Rollers with hard steel rings, 22 mm across and 6 mm wide, guide a chain round a closed groove, 6.5 mm deep, in an aluminium plate. They press on the groove's inner side with up to 490 N and would wear it away, so that side needs a renewable running face, 11.2 mm inside the chain line. This line is an arc of 336 mm radius over 109°, two corners of 68 mm radius and a straight run; the aluminium behind can be cut back by up to 1.5 mm. In one corner a sprocket carries the chain, and the rollers press little. Water runs through the groove. Each machine has four such faces, so 120 are needed a year, and they must be replaceable without new plates.

A hard ring on a narrow path calls for a hard face, and the water for a stainless one. Hard 301 strip, 0.8 mm thick, gives both and takes little from the plate. It stands on edge, 6.5 mm high, and so fills the groove's depth.

Straight strip sprung into the corner would be strained by 0.4 ÷ 56.4 = 0.7 %, or about 1,370 MPa, and would always push against its glue. It is therefore bent to the groove's shape first and then glued in, so a worn band can be pulled out. The band is about 1,300 mm long. Its ends leave a 1 mm gap, which allows for tolerance in that length. The gap lies in the middle of the sprocket's corner, where no loaded roller has to cross it.

The part in build123d (millimetres):

```python
"""Inner wear band, drawn for the left of the machine's two chain loops, with its gap in the second corner.

For the right loop, which is driven in the first corner, the same band is turned over.
"""

import math
from build123d import *

ARC_R = 336
LINK = 68  # chain pitch; also the radius of the track's corners and of the sprocket
ARC_HALF = 54.5  # half the arc's angle, at which twenty links close
CORNER_X = (ARC_R - LINK) * math.sin(math.radians(ARC_HALF))
CORNER_Y = -(ARC_R - LINK) * math.cos(math.radians(ARC_HALF))
CORNERS = [(s * CORNER_X, CORNER_Y) for s in (-1, 1)]  # the right loop is driven in the first, the left in the second: both at the rear
GUIDE_ROLLER = (7, 22, 6)  # track roller LR607
TRACK_W = GUIDE_ROLLER[1] + 0.4  # between the wear bands, which line both flanks of the groove
BAND_T = 0.8
BAND_GAP = 1
BAND_OUT = (TRACK_W + BAND_T) / 2
GROOVE_DEPTH = 6.5
CUT = Mode.SUBTRACT


def polar(r, angle, about=(0, 0)):
    return about[0] + r * math.cos(math.radians(angle)), about[1] + r * math.sin(math.radians(angle))


def track_outline(out, ease=0):
    """The chain line, grown by out; ease adds to its corners' radius."""
    r, y, corner = ARC_R + out, CORNER_Y + LINK + out, LINK + out + ease
    half = math.degrees(math.acos((corner - y) / (r - corner)))
    x = (r - corner) * math.sin(math.radians(half))
    with BuildSketch() as sketch:
        with BuildLine():
            arc = CenterArc((0, 0), r, -90 - half, 2 * half)
            RadiusArc(arc @ 1, (x, y), -corner)
            Line((x, y), (-x, y))
            RadiusArc((-x, y), arc @ 0, -corner)
        make_face()
    return sketch.sketch


CORNER_TURN = 180 - ARC_HALF
CORNER_APEX = 90 - CORNER_TURN / 2
out = -BAND_OUT

with BuildPart() as part:
    with BuildSketch():
        add(track_outline(out + BAND_T / 2))
        add(track_outline(out - BAND_T / 2), mode=CUT)
        with Locations(polar(LINK + out, CORNER_APEX, CORNERS[1])):
            Rectangle(4 * BAND_T, BAND_GAP, CORNER_APEX, mode=CUT)
    extrude(amount=GROOVE_DEPTH / 2, both=True)

result = part.part
```
